This plate closes the mirror side of a telescope's camera head and carries what is inside, about 60 kg in any direction. Positions: radius and angle about the optical axis.

- Lens barrel: 203.9 mm pilot passes through; six M5 screws at 111, from 15°, every 60°.
- Three focus motors below: 50 mm spigots at 175, at 105, 225 and 345°. Four M5 screws each, on a 49.5 mm square in line with the radius, enter from below.
- Motor plugs, 20 mm: at 152, 19° past each motor.
- Three guide rods above, end-tapped M6: at 185, at 45, 165 and 285°.
- Light shield below: four M8 screws at 186, at 15, 75, 195 and 255°.
- Octagonal wall above, 460 mm across flats: two M5 screws in each diagonal side, 43 mm either side of its middle, 225 mm out.
- At most 590 mm across, the width of the light shield, so that it shades no more of the mirror.
- Six a year.

The plate is a pattern of holes that must agree with each other, so I rout the whole of it in one clamping from 20 mm aluminium plate. Motors and guide rods then stand where the stage above expects them.

The outline follows the octagonal wall and stands out 2 mm past it, 464 mm across, with 25 mm corners. Anything wider would only add weight. The barrel's bore is 204.1 mm, 0.2 mm over its pilot. The motor holes are 50.2 mm, so their spigots locate in the plate.

Motors and light shield are fixed from below into threads in the plate: M5 and M8, with up to 20 mm of depth. Rods, barrel and wall have threads of their own, so those holes are plain. The 20.5 mm plug holes keep 23 mm of metal between them and the motor holes. Anodising finishes it.

CAD program (build123d, mm):

```python
"""Head floor."""

import math
from build123d import *

def sin(degrees):
    return math.sin(math.radians(degrees))


def cos(degrees):
    return math.cos(math.radians(degrees))


def polar(r, degrees):
    return r * cos(degrees), r * sin(degrees)


def ring_of(r, count, first=0):
    return [polar(r, first + 360 * k / count) for k in range(count)]


def grid(xs, ys):
    return [(x, y) for x in xs for y in ys]


def spun(spots, angles):
    return [(x * cos(a) - y * sin(a), x * sin(a) + y * cos(a)) for a in angles for x, y in spots]


def pm(*sizes):
    return [way * s for s in sizes for way in (-1, 1)]


UP = (0, 0, 1)
TAN_22 = sin(22.5) / cos(22.5)
QUARTERS, DIAGONALS = (0, 90, 180, 270), (45, 135, 225, 315)
CLEAR = {3: 3.4, 4: 4.5, 5: 5.5, 6: 6.6, 8: 9, 10: 11, 12: 13.5}  # ISO 273
WALL_T = 10
HEAD_R = 230
HEAD_CORNER = 25
HEAD_Z = 818
HEAD_FLOOR_T = 20
HEAD_LID_Z = 1100
HEAD_LEG = (HEAD_R - HEAD_CORNER) * TAN_22
HEAD_RUN = [HEAD_LEG - 0.5, (45, HEAD_CORNER - WALL_T), 2 * HEAD_LEG, (45, HEAD_CORNER - WALL_T), HEAD_LEG - 0.5]
SHROUD_POSTS = spun([polar(186, 15), polar(186, 75)], (0, 180))
BARREL_PILOT_R = 102
BARREL_SCREWS = ring_of(111, 6, 15)
GUIDES = ring_of(185, 3, 45)
FOCUS_R, FOCUS_ANGLES = 175, (105, 225, 345)  # three screws in step carry the stage and keep it square; the rods only guide it sideways
FOCUS_MOTOR_SCREWS = grid(pm(24.75), pm(24.75))
FOCUS_WAY_R = 152
FOCUS_WAY_LEAD = 19
FOCUS_SPOTS, FOCUS_WAYS = [polar(FOCUS_R, a) for a in FOCUS_ANGLES], [polar(FOCUS_WAY_R, a + FOCUS_WAY_LEAD) for a in FOCUS_ANGLES]


def holes(d, spots):
    """Round holes in the sketch at hand."""
    with Locations(*spots):
        Circle(d / 2, mode=Mode.SUBTRACT)


def anticlockwise(points):
    return points if sum(a[0] * b[1] - a[1] * b[0] for a, b in zip(points, points[1:] + points[:1])) > 0 else points[::-1]


def outline(points, mode=Mode.ADD):
    Polygon(*anticlockwise(list(points)), align=None, mode=mode)


def octagon(flat, diagonal, corner):
    half = diagonal * math.sqrt(2) - flat
    with BuildSketch(mode=Mode.PRIVATE) as shape:
        outline(spun([(flat, -half), (flat, half)], QUARTERS))
        fillet(shape.vertices(), corner)
    return shape.sketch


def course(t, run):
    """Start, heading and normal of each stretch of a bent sheet. run: straight lengths and (angle, inner radius) bends that fold toward +z."""
    at, ahead, up, out = Vector(), Vector(1, 0, 0), Vector(UP), []
    for item in run:
        out.append((at, ahead, up))
        if isinstance(item, tuple):
            centre = at + up * (item[1] + t)
            ahead, up = ahead.rotate(Axis.Y, -item[0]), up.rotate(Axis.Y, -item[0])
            at = centre - up * (item[1] + t)
        else:
            at += ahead * item
    return out + [(at, ahead, up)]


def on_leg(t, run, leg, along, y, deep):
    at, ahead, up = course(t, run)[leg]
    return at + ahead * along + up * deep + Vector(0, y, 0)


def hung(places, points):
    """Where points of placed pieces lie, seen along z."""
    return [tuple((at * Pos(p)).position)[:2] for at in places for p in points]


def walled(angle, r, along, top):
    """A bent wall that begins on the face at that angle, runs anticlockwise and hangs down from a height."""
    return Rot(Z=angle) * Location(Plane((r, along, top), x_dir=(0, 1, 0), z_dir=(-1, 0, 0)))


HEAD_WALLS = [walled(a, HEAD_R, 0.5, HEAD_LID_Z) for a in DIAGONALS]
HEAD_WALL_ENDS = [on_leg(WALL_T, HEAD_RUN, leg, HEAD_RUN[leg] / 2, 0, WALL_T / 2) for leg in (0, 4)]
HEAD_WALL_SCREWS = hung(HEAD_WALLS, HEAD_WALL_ENDS)
FOCUS_DRIVES = [Rot(Z=a) * Pos(FOCUS_R, 0, HEAD_Z) for a in FOCUS_ANGLES]

with BuildPart() as floor:
    with BuildSketch():
        add(octagon(HEAD_R + 2, HEAD_R + 2, HEAD_CORNER))
        holes(2 * BARREL_PILOT_R + 0.1, [(0, 0)])
        holes(50.2, FOCUS_SPOTS)
        holes(CLEAR[5], HEAD_WALL_SCREWS + BARREL_SCREWS)
        holes(5, hung(FOCUS_DRIVES, FOCUS_MOTOR_SCREWS))
        holes(CLEAR[6], GUIDES)
        holes(8, SHROUD_POSTS)
        holes(20.5, FOCUS_WAYS)
    extrude(amount=HEAD_FLOOR_T)

result = floor.part
```
